Halfway down a steering servo's gear train, this part turns freely on a 1.5 mm brass shaft at about 720 rpm, carries 14 mN m when stalled on 6 V, and also passes any push on the output down into the case. With heights from its underside, a 7-tooth pinion (module 0.4, 27.5 degrees, shift +0.35) drives it from 6.0 mm away over 0 to 1 mm, and on that same side it drives a 23-tooth wheel of the same module and angle, shift -0.35, also 6.0 mm away, between 1.25 and 3.25 mm. Two fixed 1.1 mm pads lie 0.02 mm below it, centred 2.15 mm from the axis, and the output gear's flat underside is at 3.5 mm; it works greased, from -10 to 50 °C, and we need 200,000 a year.

With 6.0 mm centres and module 0.4, each pair has 30 teeth in all, so the wheel has 23 and the pinion 7. One acetal moulding makes both, and its hub and web are the path for thrust.

The pinion's end stands at 3.48 mm, 0.02 mm below the output gear. With the same gap over the pads, a push is taken up after 0.04 mm.

The wheel needs a face of only 1 mm, for 14/4.6 = 3 N. The pinion carries 14/1.4 = 10 N over the 2 mm face of its mate.

The bore is 1.53 mm, for 0.03 mm of running play. That leaves only 0.28 mm under the pinion's teeth, which relies on the shaft for backing. The gate's stub is sunk 0.4 mm into a dimple so that it cannot catch on the pads.

The model, in CadQuery:

```python
"""Gear 2."""

import math
import cadquery as cq

BOTTOM_H = 6
MIDDLE_H = 10.4
LEAD_IN = 0.3
WELL_DEPTH = 0.5
SEAM_Z = BOTTOM_H + MIDDLE_H
WELL_Z = SEAM_Z - WELL_DEPTH
STAGES = [(0.2, 9, 47, 1, 25, 0.06), (0.4, 7, 23, 1, 27.5, 0.04), (0.4, 7, 23, 2, 27.5, 0.04), (0.4, 7, 23, 4.2, 27.5, 0.04)]
SHIFT = 0.35  # plus on pinions, minus on wheels
PINION_ADDENDUM, WHEEL_ADDENDUM = 0.85, 1.1  # in modules: the pinions' tips keep a land, and the wheels' make up the overlap
ROOT_CLEARANCE, ROOT_ROUND = 0.06, 0.08  # under the mate's tip; height of the round in a pinion's root
FACES = [stage[3] for stage in STAGES]
PIN_D = 1.2
POT_SHAFT_D = 1.5  # carries gear 2 and the foot of the output gear: 230 MPa at the most, stalled on 6 V
RUNNING_PLAY = 0.03
GEAR_BORES = [shaft + RUNNING_PLAY for shaft in (PIN_D, POT_SHAFT_D, PIN_D)]
THRUST_BOSS_H = 0.1
THRUST_GAP = 0.02  # grease between the gears of a stack, and under it
WHEEL_GAP = 0.25
DIMPLE_D, DIMPLE_DEPTH, DIMPLE_X = 1.4, 0.4, (2.6, 3.2, 2.6)  # sinks the gate's stub under gears 1, 2 and 3
GEAR_1_Z = WELL_Z + THRUST_BOSS_H + THRUST_GAP
GEAR_2_Z = GEAR_1_Z + FACES[0] + WHEEL_GAP
GEAR_3_Z = GEAR_2_Z + FACES[1] + WHEEL_GAP
OUTPUT_Z = GEAR_3_Z + FACES[2] + WHEEL_GAP


def polar(radius, degrees):
    return radius * math.cos(math.radians(degrees)), radius * math.sin(math.radians(degrees))


def tooth_outline(stage, count, shift, addendum, mate_addendum, first):
    """Involute teeth with round roots; the first tooth points at the angle first."""
    module, *_, pressure_angle, backlash = STAGES[stage]
    alpha = math.radians(pressure_angle)
    pitch_r = module * count / 2
    base_r, tip_r = pitch_r * math.cos(alpha), pitch_r + module * (shift + addendum)
    foot_r = pitch_r + module * (shift - mate_addendum)
    root_r = foot_r - ROOT_CLEARANCE
    thickness = module * (math.pi / 2 + 2 * shift * math.tan(alpha)) - backlash / 2

    def half_angle(r):
        roll = math.acos(min(base_r / r, 1))
        return math.degrees(thickness / 2 / pitch_r + math.tan(alpha) - alpha - math.tan(roll) + roll)

    start_r = max(base_r, foot_r)
    radii = [start_r + (tip_r - start_r) * (k / 4) ** 1.5 for k in range(5)]
    step, foot, round_r = 360 / count, half_angle(start_r), min(start_r, root_r + ROOT_ROUND)
    outline = cq.Workplane("XY").moveTo(*polar(round_r, first - foot))
    for k in range(count):
        middle = first + k * step
        rising = [polar(r, middle - half_angle(r)) for r in radii]
        falling = [polar(r, middle + half_angle(r)) for r in reversed(radii)]
        if round_r < start_r:
            outline = outline.lineTo(*rising[0])
        outline = (
            outline.spline(rising[1:], includeCurrent=True)
            .threePointArc(polar(tip_r, middle), falling[0])
            .spline(falling[1:], includeCurrent=True)
        )
        if round_r < start_r:
            outline = outline.lineTo(*polar(round_r, middle + foot))
        outline = outline.threePointArc(polar(root_r, middle + step / 2), polar(round_r, middle + step - foot))
    return outline.close()


def pinion_outline(stage, toward):
    """A tooth points toward the mating wheel."""
    return tooth_outline(stage, STAGES[stage][1], SHIFT, PINION_ADDENDUM, WHEEL_ADDENDUM, toward)


def wheel_outline(stage, toward):
    """A gap points toward the mating pinion."""
    count = STAGES[stage][2]
    return tooth_outline(stage, count, -SHIFT, WHEEL_ADDENDUM, PINION_ADDENDUM, toward + 180 / count)


stage = 1
wheel_toward = 0
pinion_toward = 0
height = OUTPUT_Z - THRUST_GAP - GEAR_2_Z

bore_r = GEAR_BORES[stage] / 2
bore = cq.Workplane("XY").circle(bore_r).extrude(height)
lead_in = cq.Solid.makeCone(bore_r + LEAD_IN / 2, bore_r, LEAD_IN)
dimple = cq.Solid.makeCone(
    DIMPLE_D / 2, (DIMPLE_D - DIMPLE_DEPTH) / 2, DIMPLE_DEPTH, pnt=cq.Vector(DIMPLE_X[stage], 0, 0)
)

result = (
    wheel_outline(stage, wheel_toward)
    .extrude(FACES[stage])
    .union(pinion_outline(stage + 1, pinion_toward).extrude(height))
    .cut(bore)
    .cut(lead_in)
    .cut(dimple)
)
```
